A levitated pump rotor is lifted by a ring-shaped electromagnet acting on a spinning 62 mm disc; this part guides its flux, and it also seats the lower backup bearings. Below the face where it meets the column, which has a 108 mm register 3 mm deep and four M4 threads at 50 mm radius, evenly spaced from 22.5°, the disc's top runs at 22.5 mm with a 0.5 mm gap and its 19 mm hub passes up the middle; a distance ring, 64 to 76 mm across, is drawn up against the cup by four M3 screws at 35 mm radius. It holds a coil of 36.4 to 55.6 mm diameter, 12.5 mm high, giving 0.84 T in the gap, and a bearing pair 28 mm across and 14 mm high in a 0.75 mm tolerance ring, under a retainer with three M3 screws at 20 mm radius. Leads hang from the column at 135° and 225° and stay connected when the cup is removed for new bearings; the pull reaches at most 600 N, and 600 cups are needed a year.

Flux has to pass easily, so the cup is low-carbon S235, turned from bar and nickel-plated.

The coil lies in a pocket 13 mm deep, open toward the disc, between an inner pole of 13 to 18 mm radius and an outer wall from 28 mm. The bearing seat comes down inside the inner pole and leaves 3.25 mm of iron beside the coil. That is the tightest place for the flux: 0.84 T × 487 mm² of pole / 334 mm² = 1.2 T, below saturation.

The seat is 13.8 mm deep, so the 14 mm bearing pair stands 0.2 mm proud and can be clamped. The 26 mm bore clears the disc's hub by 3.5 mm.

A 6 mm flange centres in the column and hangs on four screws, about 150 N each at the highest pull. Its two notches, 20 mm wide, are open at the rim; with closed holes the leads would have to be unsoldered at every bearing change. A 5 mm channel leads the coil's own wires out.

CAD program (build123d, mm):

```python
"""Upper cup. Its notches are open, so that it comes off past the column's leads when the backup bearings are renewed."""

from collections import namedtuple
from build123d import *

PITCH = {3: 0.5, 4: 0.7, 5: 0.8, 6: 1, 8: 1.25, 10: 1.5}
CLEAR = {3: 3.4, 4: 4.5, 5: 5.5, 6: 6.6, 8: 9, 10: 11}
PLAY, EDGE = 0.05, 0.5  # off a spigot's radius, chamfer
UP, DOWN = (Align.CENTER, Align.CENTER, Align.MIN), (Align.CENTER, Align.CENTER, Align.MAX)
Bolts = namedtuple("Bolts", "m r n start")
Bearing = namedtuple("Bearing", "bore outside width")
FOOT_BEARING = Bearing(15, 28, 7)
DAMPER_T, PROUD = 0.75, 0.2  # the bearings stand proud of their seats, so that the retainers clamp them
FOOT_BOLTS = Bolts(3, 20, 3, 30)
SIGNAL_ANGLE = 135
POWER_ANGLE = 225
CUP_NOTCH = 20
CUP_R = 38
CUP_BORE_R = 13
CUP_FLANGE_R = 54
CUP_FLANGE_T = 6
UPPER_CUP_H = 22
CUP_BOLTS, TIE_BOLTS, LEAD_NOTCH = Bolts(4, 50, 4, 22.5), Bolts(3, 35, 4, 45), 5
POCKET_R, POCKET_W, POCKET_H = 18, 10, 13


def level(z):
    return Pos(0, 0, z)


def circle_of(bolts):
    return [Rot(0, 0, bolts.start + 360 * i / bolts.n) * Pos(bolts.r, 0) for i in range(bolts.n)]


def section(*corners):
    """Half section of a turned piece; a corner is (r, z), (r, z, chamfer) or (r, z, 0, radius)."""
    with BuildSketch(Plane.XZ) as sketch:
        Polygon(*[corner[:2] for corner in corners], align=None)
        for r, z, *size in corners:
            if size:
                vertex = sketch.vertices().sort_by_distance((r, z))[0]
                (chamfer if size[0] else fillet)(vertex, size[-1])
    return sketch.sketch


def ring(inner, outer, height, edge=None):
    with BuildPart() as piece:
        Cylinder(outer, height, align=UP)
        if inner:
            Hole(inner)
        if edge:
            chamfer(piece.edges().filter_by(GeomType.CIRCLE), edge)
    return piece.part


def tap(places, m, depth):
    """Blind threads, drilled two pitches deeper."""
    with Locations(*places):
        Cylinder(m / 2, depth, align=DOWN, mode=Mode.SUBTRACT)
        Cylinder((m - PITCH[m]) / 2, depth + 2 * PITCH[m], align=DOWN, mode=Mode.SUBTRACT)


def clear(bolts):
    with Locations(*circle_of(bolts)):
        Hole(CLEAR[bolts.m] / 2)


FLIP = Rot(180, 0, 0)
TIE_THREAD = 10
RETAINER_THREAD = 6


def coil_pocket(face):
    with Locations(face * level(-POCKET_H)):
        add(ring(POCKET_R, POCKET_R + POCKET_W, POCKET_H), mode=Mode.SUBTRACT)
    with Locations(face * Pos(-CUP_R, 0)):
        Box(2 * (CUP_R - POCKET_R) - POCKET_W, LEAD_NOTCH, LEAD_NOTCH, align=DOWN, mode=Mode.SUBTRACT)


def upper_cup_section():
    seat, pair = FOOT_BEARING.outside / 2 + DAMPER_T, 2 * FOOT_BEARING.width - PROUD
    return section((CUP_BORE_R, -UPPER_CUP_H), (CUP_R, -UPPER_CUP_H, EDGE), (CUP_R, -CUP_FLANGE_T),
                   (CUP_FLANGE_R - PLAY, -CUP_FLANGE_T, EDGE), (CUP_FLANGE_R - PLAY, 0, EDGE), (seat, 0, 0.3), (seat, -pair), (CUP_BORE_R, -pair))


CUP_NOTCHES = [Rot(0, 0, angle) * Pos(CUP_R + EDGE, 0) for angle in (SIGNAL_ANGLE, POWER_ANGLE)]

with BuildPart() as cup:
    revolve(upper_cup_section(), Axis.Z)
    coil_pocket(level(-UPPER_CUP_H) * FLIP)
    clear(CUP_BOLTS)
    with BuildSketch(), Locations(*CUP_NOTCHES):
        RectangleRounded(2 * CUP_NOTCH, CUP_NOTCH, 5, align=(Align.MIN, Align.CENTER))
    extrude(amount=-CUP_FLANGE_T, mode=Mode.SUBTRACT)
    tap(circle_of(FOOT_BOLTS), FOOT_BOLTS.m, RETAINER_THREAD)
    tap(level(-UPPER_CUP_H) * FLIP * circle_of(TIE_BOLTS), TIE_BOLTS.m, TIE_THREAD)

result = cup.part
```
